- Seat for one half of a guard lock on the inside of a 2 mm steel sheet guard. One goes under the lock, one under its tongue: 60 a year.
- Each half is held by two M4 × 16 screws, 22 apart. Their heads seat 10.5 above the pad.
- The tongue's foot measures 36 × 18.
- Datum: the line through the two screws. A rubber seal on the same sheet starts 10 above it and stands 3 proud. The lock's body reaches over the seal and must not touch it.
- The lock holds the guard shut with up to 500 N, along the sheet.
- Screws are fitted from inside; the outside must stay smooth.

Sheet of 2 mm gives an M4 screw fewer than three turns, and nuts outside are ruled out. So the thread goes into a small block welded to the sheet.

It is laser-cut from 6 mm S235. That thickness does two jobs. The screws reach 5.5 in, nearly eight turns, and stop short of the sheet. And the lock stands 6 off the wall, 3 clear of the seal.

The outline follows the tongue's foot, 36 × 18 with corners of 2. Its edge ends 9 from the screw line, 1 short of the seal. The two holes are tapped right through before welding.

CAD program (CadQuery, mm):

```python
"""Switch pad."""

import cadquery as cq

BOTH = (-1, 1)
SWITCH = (36, 18, 13)
SWITCH_HOLES = 22
SWITCH_PAD = 6

size = SWITCH[:2]
t = SWITCH_PAD
holes = [(4, [(s * SWITCH_HOLES / 2, 0) for s in BOTH])]
radius = 2

plate = cq.Workplane("XY").rect(*size).extrude(t).edges("|Z").fillet(radius)
for d, places in holes:
    plate = plate.cut(cq.Workplane("XY").pushPoints(places).circle(d / 2).extrude(t))

result = plate
```
